Under a print head's mounting plate, a belt and two pulleys turn the mortar nozzle. They need a cover against splashes and fingers that comes off for cleaning with the nozzle's holder still in place.

Heights are down from the plate's top, lengths from its front edge:
- The plate is 170 mm wide, 345 mm long and 25 mm thick. Its sides have M5 threads 12 mm down, at 25 and 275 mm.
- Belt, pulleys and their screws reach 69 mm down.
- The nozzle's axis is at 69.5 mm, on the centre line. A nut of 80 mm diameter turns there and reaches 82 mm down.
- The holder's flange, also 80 mm, must pass through the cover.
- A 6 mm setting pin enters from below, at 21.5 mm on the centre line.
- Separate end plates will be welded in.
- It is rinsed daily. Six a year.

Daily rinsing with cement about would soon strip paint from thin steel, so this is 1.5 mm stainless sheet. The shape is a simple U with two bends, as long as the plate. It is 170.3 mm wide inside, so its sides slip over the plate's edges and are held by four M5 screws from the side, where a key reaches them easily.

The floor lies 78 mm down inside, which leaves 9 mm to the nearest screw head. A round hole of 84 mm around the nozzle's axis does two jobs. The 80 mm flange passes through it when the cover is dropped, and in use the turning nut fills it, with a gap of only 2 mm. So no separate seal or split cover is needed.

A 7 mm hole lets the setting pin through with the cover on. The outer edges are broken, because it is handled wet and often. The rim of the 84 mm hole is broken by 0.3 mm on both faces too, because the laser leaves it sharp and fingers reach into it.

CAD program (CadQuery, mm):

```python
"""Belt cover. Y is up, from the plate's top; Z runs forward, and the plate's front edge is at Z = 245."""

import cadquery as cq

EDGE_BREAK = 0.3
FOOT_W = 200
HEAD_Y = -175.5
HEAD_W = 170
HEAD_FRONT = -245
COVER_BOLT_Y = (-220, 30)
COVER_BOLT_Z = -12
COVER_HOLE = 84
ZERO_PIN_R = 48
SIDE_X, TOP_Y, BOTTOM_Y = 85.9, -2, -78.75  # the middle line of the bent sheet's section
T, R = 1.5, 1.5  # its thickness and inside radius

outer_x, inner_x = SIDE_X + T / 2, SIDE_X - T / 2
outer_y, inner_y = BOTTOM_Y - T / 2, BOTTOM_Y + T / 2

# Bent sheet with its bend lines along Z.
cover = (
    cq.Workplane("XY", origin=(0, 0, -FOOT_W / 2))
    .polyline(
        [
            (-outer_x, TOP_Y),
            (-outer_x, outer_y),
            (outer_x, outer_y),
            (outer_x, TOP_Y),
            (inner_x, TOP_Y),
            (inner_x, inner_y),
            (-inner_x, inner_y),
            (-inner_x, TOP_Y),
        ]
    )
    .close()
    .extrude(FOOT_W / 2 - HEAD_FRONT)
)
cover = cover.edges("|Z").edges(">>Y[1]").fillet(R)
cover = cover.edges("|Z").edges("<Y").fillet(R + T)

# fingers reach into it, so its rim is broken too
cover = cover.cut(
    cq.Workplane("XZ").center(0, -HEAD_Y).circle(COVER_HOLE / 2).extrude(HEAD_W)
)

# Where the cut faces of bent sheet meet its two sides.
hole_rims = cover.edges("%CIRCLE").filter(lambda e: abs(e.radius() - COVER_HOLE / 2) < 0.001)
cover = (
    cover.faces("<Z or >Z or >Y")
    .edges()
    .filter(lambda e: abs(e.Length() - T) > 0.001)
    .add(hole_rims)
    .chamfer(EDGE_BREAK)
)

cover = cover.cut(
    cq.Workplane("XZ").center(0, ZERO_PIN_R - HEAD_Y).circle(7 / 2).extrude(HEAD_W)
)
cover = cover.cut(
    cq.Workplane("YZ")
    .pushPoints([(COVER_BOLT_Z, -y) for y in COVER_BOLT_Y])
    .circle(5.5 / 2)
    .extrude(HEAD_W, both=True)
)

result = cover
```
